Where the lead leaves a waterproof servo, this piece must keep water out and take the pull on the wires. Datum: middle of the slot on the wall's outer face, x into the case.

- Slot: round-ended, 7 mm wide and 3 mm high, through a metal wall 1.4 mm thick.
- Lead: three separate round cores, 1.2 mm across, side by side at 1.9 mm pitch. They are threaded from outside.
- It is pushed in from outside by hand, without sealant, and must stay in when the lead is tugged.
- Outside it may reach 4 mm from the wall and be 11 mm wide. Inside, 1.5 mm beyond the wall is free.
- The wires bend down right outside.
- Water to 1 m deep for half an hour, air to 50 °C.
- Quantity: 100,000 a year.

Rubber squeezed between wall and wires can seal both at once, so the piece is compression moulded in NBR, soft enough to strip its barb out of the mould.

The neck is drawn 0.25 mm larger than the slot all round, and each hole is 1.0 mm for a 1.2 mm core. Above and below a core, 1.25 mm of rubber is pressed into 0.9 mm, a squeeze of 28%. The same grip takes the pull.

A flange, 0.8 mm larger than the slot all round, stops it outside. Inside, a barb 0.6 mm larger holds it. The barb tapers at 30 degrees to 6.8 x 2.8 mm, smaller than the slot, so it finds its own way in.

A tapered nose, 2.4 mm long, eases the bend of the wires. Funnels at its end guide each core into its hole.

CAD program (CadQuery, mm):

```python
"""Grommet. Drawn free: the slot squeezes its neck all round. Origin: the middle of the slot, on the outer face of the case wall."""

import cadquery as cq

TUBE_WALL = 1.4
LEAD_IN = 0.3
SLOT_W = 7
SLOT_H = 3
GROMMET_SQUEEZE, GROMMET_FLANGE, GROMMET_NOSE, GROMMET_WAY_D = 0.25, 0.8, 2.4, 1
GROMMET_BARB, GROMMET_BARB_L = 0.6, 1.2
PAD_PITCH = 1.9


def slot_outline(x, more=0, plane="YZ"):
    """The grommet's slot, grown all round, across the lead at x."""
    angle = 90 if plane == "ZY" else 0
    return cq.Workplane(plane, origin=(x, 0, 0)).slot2D(SLOT_W + 2 * more, SLOT_H + 2 * more, angle)


def grommet_ways():
    """The lead is split here. Each core goes in by a funnel at the nose and is squeezed all round, which seals it and takes its pull."""
    nose = -GROMMET_FLANGE - GROMMET_NOSE
    centres = cq.Workplane("YZ", origin=(nose, 0, 0)).rarray(PAD_PITCH, 1, 3, 1)
    funnel = cq.Solid.makeCone(GROMMET_WAY_D / 2 + LEAD_IN, GROMMET_WAY_D / 2, 2 * LEAD_IN)
    ways = centres.circle(GROMMET_WAY_D / 2).extrude(TUBE_WALL + GROMMET_BARB_L - nose)
    return ways.union(centres.eachpoint(lambda loc: funnel.moved(loc), True))


grommet = (
    slot_outline(0, GROMMET_SQUEEZE).extrude(TUBE_WALL)
    .union(slot_outline(0, GROMMET_FLANGE).extrude(-GROMMET_FLANGE))
    # the barb, pushed through from outside
    .union(slot_outline(TUBE_WALL, GROMMET_BARB).extrude(GROMMET_BARB_L, taper=30))
    # the nose that eases the lead's bend
    .union(slot_outline(-GROMMET_FLANGE, GROMMET_SQUEEZE, "ZY").extrude(GROMMET_NOSE, taper=8))
    .cut(grommet_ways())
)

result = grommet
```
